Sprung contact for an e-bike battery, five to a pack, so 150,000 a year. It grips a flat silvered blade each time the rider docks the pack.

Take x = 0 at the back of its pocket. The pocket is 7.6 wide, 20.7 long and 9 high, and its mouth beyond is 3.9 wide. The clip must not come out through that mouth. The blade enters along the centreline; it is 1.52 thick and 6.5 high, with square edges on its tip. At home the tip stands at x = 10.5, and the grip must lie at least 5 mm behind the tip.

Each clip carries 25 A and is soldered at its back to a copper bar, except for the middle clip, which is idle. Press on the blade with roughly 5 to 12 N a side: less risks heating, more makes docking too stiff. Spray can reach it.

A strip folded into a U gives two equal springs and a flat back to solder, and at 150,000 a year it comes from a die. I use spring-hard phosphor bronze, 0.76 thick and 8.8 high, silvered over nickel for wet contacts.

The legs converge to a pinch at x = 16.9, which is 6.4 behind the blade's tip. There the free gap is about 0.56, so the blade spreads each leg by 0.48. With E = 110 GPa and a 16.5 mm leg, that gives 11 N if the back is rigid and 7 N if it bends freely; I count on about 9 N. Even at 11 N the stress at the root is about 220 MPa, far below yield.

Beyond the pinch the legs flare to 5.2, to guide the blade in and to catch behind the 3.9 mouth. The bends have a 1.6 inside radius, twice the thickness, so that hard strip doesn't crack.

The part in OpenSCAD (millimetres):

```openscad
// Contact clip. Here x = 0 is the middle of the back's thickness, 0.38 in front of the back of the pocket.

$fn = 96;

CLIP_T = 0.76;
CLIP_H = 8.8;
CLIP_R = 1.6;
CLIP_LEG = [[0, 3.5], [17, 0.55], [19.5, 2.3]];
CLIP_LINE = concat(
    [for (i = [len(CLIP_LEG) - 1 : -1 : 0]) [CLIP_LEG[i][0], -CLIP_LEG[i][1]]],
    CLIP_LEG
);

function unit(v) = v / norm(v);
function heading(v) = atan2(v[1], v[0]);
function left(angle) = [-sin(angle), cos(angle)];

// Arc round the corner b, shifted to the left of the line by shift
function bend(a, b, c, radius, shift) =
    let (
        u = unit(b - a),
        v = unit(c - b),
        turn = atan2(cross(u, v), u * v),
        centre = b + unit(v - u) * radius / cos(turn / 2),
        r = shift - sign(turn) * radius,
        steps = ceil($fn / 4)
    )
    [for (k = [0 : steps]) centre + r * left(heading(u) + turn * k / steps)];

// Line with rounded corners, shifted to its left by shift
function side(points, radius, shift) =
    let (n = len(points))
    concat(
        [points[0] + shift * left(heading(points[1] - points[0]))],
        [for (i = [1 : n - 2])
            each bend(points[i - 1], points[i], points[i + 1], radius, shift)],
        [points[n - 1] + shift * left(heading(points[n - 1] - points[n - 2]))]
    );

module strip(points, thickness, height, radius) {
    middle = radius + thickness / 2;
    one = side(points, middle, thickness / 2);
    other = side(points, middle, -thickness / 2);
    linear_extrude(height = height, center = true)
        polygon(concat(one, [for (i = [len(other) - 1 : -1 : 0]) other[i]]));
}

strip(CLIP_LINE, CLIP_T, CLIP_H, CLIP_R);
```
